- Closes the front of a toy ship's hull above deck level and ties its two sides together.
- Datum: ship's centreline, table top, and the foremost point of the hull.
- Hull sides: upright plates 3 mm thick, mid-planes 83.5 mm either side of the centreline, top edges at 62 mm. Each has a slot 2.92 mm wide, centred 10 mm aft, open at the top and closed at 47.5 mm.
- Main deck: front edge 11.8 mm aft, underside at 32 mm, top face at 35 mm. No gap should show there from ahead.
- Width over everything: 200 mm at most.
- A child fits it by hand, without tools or wet glue. It sees knocks and handling but no working load.
- Indoors; the front face is on show.
- 20,000 a year.

The side slots take a flat 3 mm sheet from above, so this is a laser-cut plywood plate, printed on its show face.

It is 179 mm wide and runs from 33 to 62 mm above the table. Its foot lies below the deck's top face and covers the gap at the deck's front edge.

Two slots, 2.92 mm wide, rise 14.5 mm from the bottom edge at 83.5 mm either side. They end at 47.5 mm, where the slots in the sides end, so each plate gives up half the height and the top edges finish level. The 0.08 mm of interference holds the joint without glue, and the flared mouths help a child to start it.

About 4.5 mm of wood stands outside each slot, which keeps the hull sides from spreading. The top edge dips to 51.5 mm across the middle, with 10 mm radii, and 18.5 mm of height remains there.

The model, in build123d:

```python
"""Bow plate, drawn flat: x from the ship's centreline, y up from the table top, z through the thickness, with the show face at z = 3."""

from build123d import *

PLY = 3  # birch; set to the measured thickness of each lot, which sizes every slot
GRIP = 0.08  # interference of the slots; the plywood needs no glue
SLOT = PLY - GRIP
LEAD = 0.5  # lead-in on the slot mouths
EAR = 4  # how far the plate stands out beyond each hull side, before the 0.5 that CROSS_W adds at each end
BEAM = 170
SIDE_Y = (BEAM - PLY) / 2
BULWARK_Z = 62
BOW_FOOT = 33
BOW_DIP_Z = 51.5
BOW_DIP_Y = (39, 49)
BOW_LAP = (BOW_FOOT + BULWARK_Z) / 2
CROSS_W = BEAM + 2 * EAR + 1


class Outline(BaseSketchObject):
    """A polygon through corners (x, y), or (x, y, radius) where they are rounded."""

    def __init__(self, *corners):
        with BuildSketch() as shape:
            with BuildLine():
                FilletPolyline(*[c[:2] for c in corners], radius=[c[2] if len(c) > 2 else 0 for c in corners], close=True)
            make_face()
        face = shape.face()
        super().__init__(face if face.normal_at().Z > 0 else -face)


class Halving(BaseSketchObject):
    """Cuts one half of a cross-lap, from its closed end toward +y; the mouth at depth is flared."""

    def __init__(self, depth, rotation=0, width=SLOT):
        with BuildSketch() as shape:
            Rectangle(width, depth, align=(Align.CENTER, Align.MIN))
            Polygon((width / 2, depth - LEAD), (width / 2 + LEAD, depth), (width / 2 + LEAD, depth + PLY), (-width / 2 - LEAD, depth + PLY),
                    (-width / 2 - LEAD, depth), (-width / 2, depth - LEAD), align=None)
        super().__init__(shape.sketch, rotation, mode=Mode.SUBTRACT)


def pair(x, y):
    """Two places, left and right of the middle."""
    return Locations((-x, y), (x, y))


inner, outer = BOW_DIP_Y
with BuildPart() as part:
    with BuildSketch():
        Outline((-CROSS_W / 2, BOW_FOOT), (CROSS_W / 2, BOW_FOOT), (CROSS_W / 2, BULWARK_Z), (outer, BULWARK_Z, 10), (inner, BOW_DIP_Z, 10),
                (-inner, BOW_DIP_Z, 10), (-outer, BULWARK_Z, 10), (-CROSS_W / 2, BULWARK_Z))
        with pair(SIDE_Y, BOW_LAP):
            Halving(BOW_LAP - BOW_FOOT, 180)
    extrude(amount=PLY)

result = part.part
```
